- Purpose: the lower half of a toy gearbox. It holds the motor in mesh with the wheel above it.
- Datum: centre of the rear face, on the seam; x forward, z up.
- Motor: can of 6 × 12 mm, from x 10.5 to 22.5, axis at z -6.1, shaft to the rear, leads at the front. It goes in from above and must neither turn nor lift. Centres may vary only from 6.03 to 6.18.
- Pinion: up to 3.6 across, from x 5.1 to 9.6.
- Wheel: 10.35 across, at x 6.8, on a 1.2 mm shaft along the x axis.
- Tail hub: 3.2 across, turns with the shaft and reaches through the rear wall to x 1.75.
- Upper half: 34 long, rim up to 19.6 wide. Its 1.5 mm pegs, 2.2 long, are at (8.5, ±7.3) and (19.2, ±6.6).
- Terminal springs: 3.5 × 7.6, along x at y ±6.6 around x 25.5, with wires from the sides.
- Legs stand beside it from y ±11, and from ±9.7 ahead of x 23.7.
- Loads: motor torque 0.05 mN m; knocks from falls.
- 200,000 a year.

The motor's height decides whether the gears run, so the shell itself forms its cradle, in one ABS moulding with 1.2 mm walls.

The can lies on a bed at z -9.1, between end stops 12.3 mm apart. The stops are notched for pinion and leads. Two clips, 4.2 mm long, press on the can 30° above its middle. Their 30° ramps push it down onto the bed, so after a knock it slides back to its centres. Clips level with the axis would grip it at whatever height it had reached.

The ramps are undercuts. Two long windows under the motor let the steel reach them, so the tool needs no slides.

The shaft lies in half seats of 1.3 mm. The four peg holes are 0.04 mm tight and fluted, so that a child can close the box. The springs drop into seats of 3.7 × 8.1 mm, with slots beside them for the wires.

CAD program (CadQuery, mm):

```python
"""Motor shell."""

import math
import cadquery as cq

WALL, RIB = 1.2, 1.0
DRAFT, RIB_DRAFT = 1.0, 0.6
PIN_D = 3.0  # here only how far below the seam the cut for the rear spot ends
CRUSH_W = 0.2
FLUTE_DEPTH = 0.15
PLAY = 0.1  # round a part that only lies in its seat
PEG_D, PEG_L, PEG_BOSS_D, PEG_GRIP = 1.5, 2.2, 3.7, 0.04  # pegs that close the head and the gearbox under a child's fingers
LEAD_IN = 0.3
OVER = 0.5  # by how much a cut or a joined feature runs past a face
SPRING_D = 3.5
SPRING_SEAT_D, SPRING_SEAT_L = SPRING_D + 2 * PLAY, 8.1  # a spring drops in free, and has room to grow by the wire
BOX_SPRING_X, BOX_SPRING_Y = 25.5, 6.6  # the middle of the seat
BOX_SADDLES, BOX_SADDLE_Y = [(20.0, 21.6), (22.5, 24.3), (28.3, 30.9)], (3.6, 12.0)
BOX_L, BOX_REACH = 34.0, 13.0  # no part of a hull lies further than the reach from the shaft
BOX_FULLNESS = 2.5  # exponent of its sections: 2 would be an ellipse
BOX_ROWS = [  # x, half width, height of the wing shell, depth of the motor shell
    (-0.5, 4.9, 4.3, 4.8), (2, 7.0, 5.7, 8.0), (5, 8.6, 6.6, 10.2), (9, 9.6, 6.9, 11.3), (13, 9.8, 6.9, 11.6), (17, 9.4, 6.7, 11.5),
    (21, 8.5, 6.2, 11.0), (25, 7.4, 5.6, 10.0), (29, 6.3, 4.8, 8.1), (32, 5.0, 4.0, 5.9), (34.5, 3.4, 3.0, 3.6)]
SPOT_DEPTH = 0.2
POD_X, POD_R = (19.0, 30.8), 2.85  # housings of the terminal springs
BOX_SLOT_X, BOX_SLOT_Y, BOX_SLOT_R = (23.9, 26.8), (4.5, BOX_REACH), 0.8
BOX_PEGS, BOX_PEG_DEPTH = [(8.5, 7.3), (19.2, 6.6)], 5.4
BEARING_X, BEARING_PLAY, HUB_HOLE_D = (2.3, 3.7), 0.1, 3.8
BELLY_WINDOW_Y, PINION_WINDOW_X, PINION_WINDOW_D = (0.8, 3.7), 5.7, 6.4
REAR_WINDOW_X, REAR_WINDOW_HALF, REAR_WINDOW_Z = (2.0, 4.5), 1.3, -5.5
REAR_SPOT_X, REAR_SPOT_D = 4.2, 5.6
BRIDGE_X, BRIDGE_HALF, BRIDGE_Z, BRIDGE_R = (27.9, 30.5), 3.3, (-5.0, -10.2), 1.2  # wire guide under the nose
BRIDGE_WINDOWS, BRIDGE_WINDOW_HALF = [(25.7, 27.8), (30.6, 32.4)], 2.0
CLIP_X, CLIP_Y, CLIP_Z, CLIP_LEAD_IN, CLIP_GRIP = (12.2, 16.4), (2.45, 4.8), -3.5, 0.7, 0.25  # spring on the motor, so that it can't turn
CLIP_RAMP = 30  # the clips bear on the can this far above its middle, and press it onto its bed, out of the gear's way
STOP_T, STOP_HALF, STOP_NOTCH_R, STOP_PLAY, KEEL_HALF = 1.3, 4.7, 2.15, 0.15, 1.2  # the motor's end stops and bed
MOTOR_X = 10.5
MOTOR_D = 6.0
MOTOR_L = 12.0
CENTRES = 6.1
SHAFT_D = 1.2


def pad(x, y, radius=0.0):
    """A rectangle from x[0] to x[1]: one across the middle if y is a half width, a left and a right one if y is (from, to)."""
    width, places = (y[1] - y[0], (sum(y) / 2, -sum(y) / 2)) if isinstance(y, tuple) else (2 * y, (0,))
    sketch = cq.Sketch().push([(sum(x) / 2, at) for at in places]).rect(x[1] - x[0], width).reset()
    return sketch.vertices().fillet(radius).reset() if radius else sketch


def mirrored(places):
    return sorted({(x, side * y) for x, y in places for side in (1, -1)})


def discs(places, diameter):
    """Circles at these places and at their mirror images."""
    return cq.Sketch().push(mirrored(places)).circle(diameter / 2).reset()


def moon(x, diameter, flat, side):
    """The part of a circle around (x, 0) that lies before (side -1) or behind (side 1) a straight edge at x = flat."""
    radius = diameter / 2
    y = side * math.sqrt(radius**2 - (flat - x) ** 2)
    return cq.Sketch().arc((flat, -y), (x + side * radius, 0), (flat, y)).close().assemble().reset()


def drafted(sketch, z0, z1, draft=DRAFT):
    """Extrudes the sketch from z0 to z1, narrowing on the way."""
    plane = cq.Plane(origin=(0, 0, z0), xDir=(1, 0, 0), normal=(0, 0, 1 if z1 > z0 else -1))
    return cq.Workplane(plane).placeSketch(sketch).extrude(abs(z1 - z0), taper=draft)


def around(middle, length):
    return middle - length / 2, middle + length / 2


def inset(span, by):
    return span[0] + by, span[1] - by


def rods(x, y, diameter):
    """Cylinders along x, at +y and -y."""
    return cq.Workplane("ZY", origin=(x[1], 0, 0)).pushPoints(mirrored([(0, y)])).circle(diameter / 2).extrude(x[1] - x[0])


def peg_holes(places):
    """Tight bores, fluted so that only four ribs are left to crush and the wall round them isn't strained."""
    bore = (PEG_D - PEG_GRIP) / 2
    land = math.degrees(CRUSH_W / 2 / bore)

    def polar(radius, angle):
        return radius * math.cos(math.radians(angle)), radius * math.sin(math.radians(angle))

    outline = cq.Workplane("XY").moveTo(*polar(bore, land - 45))
    for angle in (0, 90, 180, 270):
        outline = (
            outline
            .threePointArc(polar(bore + FLUTE_DEPTH, angle), polar(bore, angle + 45 - land))
            .threePointArc(polar(bore, angle + 45), polar(bore, angle + 45 + land))
        )
    hole = outline.close().extrude(-PEG_L - PLAY).val()
    return cq.Workplane("XY").pushPoints(mirrored(places)).eachpoint(lambda place: hole.moved(place))


BOX_SPRING_SPAN = around(BOX_SPRING_X, SPRING_SEAT_L)


def box_section(x, half, high):
    """A full arch across the gearbox that starts just past the seam and leans in from there, for draft."""
    steps, lean, points = 12, math.tan(math.radians(2 * DRAFT)), []
    for step in range(steps + 1):
        cos, sin = math.cos(step * math.pi / steps), math.sin(step * math.pi / steps)
        radius = (abs(cos) ** BOX_FULLNESS + abs(sin) ** BOX_FULLNESS) ** (-1 / BOX_FULLNESS)
        z = (high + OVER) * radius * sin - OVER
        points.append(cq.Vector(x, (half - lean * z) * radius * cos, -z))
    return cq.Wire.assembleEdges([
        cq.Edge.makeSpline(points, parameters=list(range(steps + 1))),
        cq.Edge.makeLine(points[-1], points[0]),
    ])


def box_hull(wall=0.0):
    """The half of the egg-shaped gearbox below the seam, or the room inside its wall."""
    sections = []
    for k, row in enumerate(BOX_ROWS):
        before, after = BOX_ROWS[max(k - 1, 0)], BOX_ROWS[min(k + 1, len(BOX_ROWS) - 1)]
        half, high = (row[i] - wall * math.hypot(1, (after[i] - before[i]) / (after[0] - before[0])) for i in (1, 3))
        sections.append(box_section(row[0], half, high))
    egg = cq.Workplane(obj=cq.Solid.makeLoft(sections))
    return egg.intersect(drafted(pad(inset((0, BOX_L), wall), BOX_REACH), 0, -BOX_REACH))


def box_skin():
    """The hull with the two pods of the terminal springs."""
    above = cq.Workplane("XY").box(2 * BOX_L, 2 * BOX_REACH, BOX_REACH, centered=(True, True, False))
    return box_hull().union(rods(POD_X, BOX_SPRING_Y, 2 * POD_R).cut(above))


def box_room():
    """Rear bearing wall, peg bosses, spring saddles and the seats of the shaft."""
    room = box_hull(WALL)
    for ribs in (pad(BEARING_X, BOX_REACH), discs(BOX_PEGS, PEG_BOSS_D), *(pad(x, BOX_SADDLE_Y) for x in BOX_SADDLES)):
        room = room.cut(drafted(ribs, -BOX_REACH, 0, RIB_DRAFT))
    # ramps at both ends of the spring seats
    lead_ins = drafted(pad(inset(BOX_SPRING_SPAN, -LEAD_IN), around(BOX_SPRING_Y, SPRING_D)), 0, -2 * LEAD_IN, draft=30)
    return (
        room
        .union(rods(BOX_SPRING_SPAN, BOX_SPRING_Y, SPRING_SEAT_D))
        .union(lead_ins)
        .union(rods((-OVER, WALL + OVER), 0, HUB_HOLE_D))
        .union(rods((0, BOX_L + OVER), 0, SHAFT_D + BEARING_PLAY))
    )


def box_slots():
    """The two slots in which the link wires reach the springs."""
    return drafted(pad(BOX_SLOT_X, BOX_SLOT_Y, BOX_SLOT_R), -BOX_REACH, OVER)


MOTOR_SPAN = (MOTOR_X, MOTOR_X + MOTOR_L)


def motor_shell_skin():
    bridge = drafted(pad(BRIDGE_X, BRIDGE_HALF, BRIDGE_R), *BRIDGE_Z).faces("<Z").edges().fillet(BRIDGE_R - LEAD_IN)
    return box_skin().union(bridge)


def motor_shell_room():
    rear, front = inset(MOTOR_SPAN, -STOP_PLAY)
    # the motor's end stops, notched for pinion and leads, and its bed
    stops = (
        drafted(pad((rear - STOP_T, rear), STOP_HALF), -BOX_REACH, CLIP_Z, draft=RIB_DRAFT)
        .union(drafted(pad((front, front + STOP_T), STOP_HALF), -BOX_REACH, CLIP_Z, draft=RIB_DRAFT))
        .cut(drafted(pad((0, BOX_L), STOP_NOTCH_R), 0, -CENTRES - STOP_NOTCH_R))
        .union(drafted(pad(inset(MOTOR_SPAN, -OVER), KEEL_HALF), -BOX_REACH, -CENTRES - MOTOR_D / 2))
    )
    clips = (
        drafted(pad(CLIP_X, CLIP_Y), -BOX_REACH, CLIP_Z, draft=RIB_DRAFT)
        .faces(">Z").edges("|X")
        .filter(lambda edge: abs(edge.Center().y) < sum(CLIP_Y) / 2)
        .chamfer(CLIP_LEAD_IN)
    )
    return (
        box_room()
        .union(peg_holes(BOX_PEGS))
        .union(drafted(discs(BOX_PEGS, PEG_D - PLAY), 0, -BOX_PEG_DEPTH))
        .cut(stops)
        .cut(clips)
    )


def motor_shell_windows():
    spot = moon(REAR_SPOT_X, REAR_SPOT_D, PINION_WINDOW_X - RIB, -1)
    half_moon = moon(PINION_WINDOW_X, PINION_WINDOW_D, PINION_WINDOW_X, 1)
    can_half = (MOTOR_D - CLIP_GRIP) / 2 / math.cos(math.radians(CLIP_RAMP))
    windows = (
        drafted(spot, -BOX_REACH, -PIN_D)
        .cut(box_hull(SPOT_DEPTH))
        .union(drafted(pad(MOTOR_SPAN, BELLY_WINDOW_Y), -BOX_REACH, -CENTRES))
        .union(drafted(pad(MOTOR_SPAN, can_half), -CENTRES, CLIP_Z, draft=CLIP_RAMP))
        .union(box_slots())
        .union(drafted(half_moon, -BOX_REACH, -CENTRES))
        .union(drafted(pad(REAR_WINDOW_X, REAR_WINDOW_HALF), -BOX_REACH, REAR_WINDOW_Z))
    )
    for x in BRIDGE_WINDOWS:
        windows = windows.union(drafted(pad(x, BRIDGE_WINDOW_HALF), BRIDGE_Z[1], CLIP_Z))
    return windows


result = motor_shell_skin().cut(motor_shell_room()).cut(motor_shell_windows())
```
